The last section of a swimming robot ends in an open socket. A tail piece must close it, carry the fin and hold the charging socket.

From the section's back face (x aft) and its belly (z up):
- Socket: 18 × 10 mm centred at z = 32, lower corners 6, upper 3.5. The plug may be 12 mm long. Two upright 2 mm pins cross it at x = −8, y = ±5.
- Fin: 1 mm sheet, z 10–42 at its root, front edge at x = 14.5, M3 screws at (21, 19) and (21, 33). Swimming pushes it sideways with up to 3.5 N, acting at x = 67.
- Charging socket: 5 mm body, 6 mm deep, with an 8 mm collar, facing up. Two 0.6 mm wires lead forward.
- Watertight to half a metre.
- Three a year; within the section's 40 mm width.

Three a year and a streamlined shape point to printing. I use PA12, mill the sealing surfaces and paint it.

The plug is 0.1 mm smaller than the socket on every face and 11.5 mm long. An O-ring of 1.2 mm cord lies in a groove whose floor is 0.95 mm from the socket's wall, a squeeze of 21%. Holes of 2.2 mm take the pins.

The body tapers from 24 mm to parallel flanks 7 mm apart, on which screw heads and nuts sit flat. A slot of 1.1 mm, open to the rear, takes the fin between two cheeks of about 3 mm. At the slot's root 3.5 N × 53 mm = 186 N·mm bends them, about 2 MPa.

The charging socket is glued into a 5.1 mm bore at x = 7, in the thick part ahead of the fin. A 2.8 mm channel leads its wires forward through the plug.

The part in CadQuery (millimetres):

```python
"""Tail block. Plugs into the last module, and holds the fin and the charging socket; x = 0 is the hull's back."""

import cadquery as cq

BACK = 75
CORNER = 8
WALL = 2
LEAD_IN = 0.4
GLUE_PLAY = 0.1
PLUG_W, PLUG_H, PLUG_L, PLUG_Z, PLUG_PLAY = 18, 10, 11.5, 32, 0.1
PLUG_UPPER_R, PLUG_LOWER_R = 3.5, 6  # unlike corners, so that it fits one way up only
CHANNEL_D = 2.8
STAPLE_D = 2
STAPLE_X = 67
STAPLE_Y = 5
STAPLE_PLAY = 0.2
TAIL_L, TAIL_ROOT_W, TAIL_TIP_W, TAIL_FOOT, TAIL_TOP = 28, 24, 7, 10, 42
FIN_SLOT = 1.1
FIN_ROOT = 14
FIN_SCREWS, FIN_SCREW_FLAT, FIN_HOLE = ((21, 19), (21, 33)), 7, 3.4
TAIL_GROOVE_W = 1.7
TAIL_GROOVE_DEPTH = 0.85
TAIL_GROOVE_X = 3
JACK_X = 7
JACK_D = 5
SIDES = (-1, 1)


def plug_section(x, grow=0):
    """The plug's section across the body at x, about z = 0."""
    section = (
        cq.Sketch()
        .rect(PLUG_W + 2 * grow, PLUG_H + 2 * grow)
        .vertices("<Y")
        .fillet(PLUG_LOWER_R + grow)
        .reset()
        .vertices(">Y")
        .fillet(PLUG_UPPER_R + grow)
        .reset()
    )
    return cq.Workplane("YZ", origin=(x, 0, 0)).placeSketch(section)


middle, height = (TAIL_FOOT + TAIL_TOP) / 2, TAIL_TOP - TAIL_FOOT
outline = (
    cq.Workplane("XY", origin=(0, 0, middle))
    .box(2 * TAIL_L, 2 * TAIL_ROOT_W, height)
    .edges("|Y")
    .fillet(CORNER)
)
block = (
    cq.Workplane("XY", origin=(0, 0, TAIL_FOOT))
    .moveTo(0, TAIL_ROOT_W / 2)
    .spline([(FIN_ROOT + 2, FIN_SCREW_FLAT / 2)], tangents=[(1, -0.2), (1, 0)], includeCurrent=True)
    .lineTo(TAIL_L, TAIL_TIP_W / 2)
    .lineTo(TAIL_L, -TAIL_TIP_W / 2)
    .lineTo(FIN_ROOT + 2, -FIN_SCREW_FLAT / 2)
    .spline([(0, -TAIL_ROOT_W / 2)], tangents=[(-1, 0), (-1, -0.2)], includeCurrent=True)
    .close()
    .extrude(height)
    .intersect(outline)
)
block = (
    block.edges()
    .filter(
        lambda edge: abs(edge.Center().y) > 1
        and edge.Center().x > 1
        and not (edge.geomType() == "LINE" and edge.Length() > height - 1)
    )
    .fillet(1)
)

# plug, with the groove of its O-ring
plug = plug_section(0, -PLUG_PLAY).extrude(-PLUG_L).translate((0, 0, PLUG_Z))
block = block.union(plug).faces("<X").edges().chamfer(2 * LEAD_IN)
groove_start = -TAIL_GROOVE_X - TAIL_GROOVE_W / 2
ring = (
    plug_section(groove_start, 1)
    .extrude(TAIL_GROOVE_W)
    .cut(plug_section(groove_start, -PLUG_PLAY - TAIL_GROOVE_DEPTH).extrude(TAIL_GROOVE_W))
    .translate((0, 0, PLUG_Z))
)
block = block.cut(ring)
staples = (
    cq.Workplane("XY", origin=(0, 0, PLUG_Z - PLUG_H))
    .pushPoints([(STAPLE_X - BACK, side * STAPLE_Y) for side in SIDES])
    .circle((STAPLE_D + STAPLE_PLAY) / 2)
    .extrude(2 * PLUG_H)
)
block = block.cut(staples)

# the charging wires' way
channel = (
    cq.Workplane("YZ", origin=(JACK_X, 0, PLUG_Z))
    .circle(CHANNEL_D / 2)
    .extrude(-JACK_X - PLUG_L)
)
jack = (
    cq.Workplane("XY", origin=(JACK_X, 0, TAIL_TOP))
    .circle((JACK_D + GLUE_PLAY) / 2)
    .extrude(-(TAIL_TOP - PLUG_Z + WALL))
)
block = block.cut(channel).cut(jack)

# the fin's slot and screws
slot = cq.Workplane("XY", origin=(FIN_ROOT, 0, middle)).box(
    TAIL_L, FIN_SLOT, 2 * height, centered=(False, True, True)
)
screws = (
    cq.Workplane("XZ")
    .pushPoints(FIN_SCREWS)
    .circle(FIN_HOLE / 2)
    .extrude(TAIL_ROOT_W, both=True)
)
result = block.cut(slot).cut(screws)
```
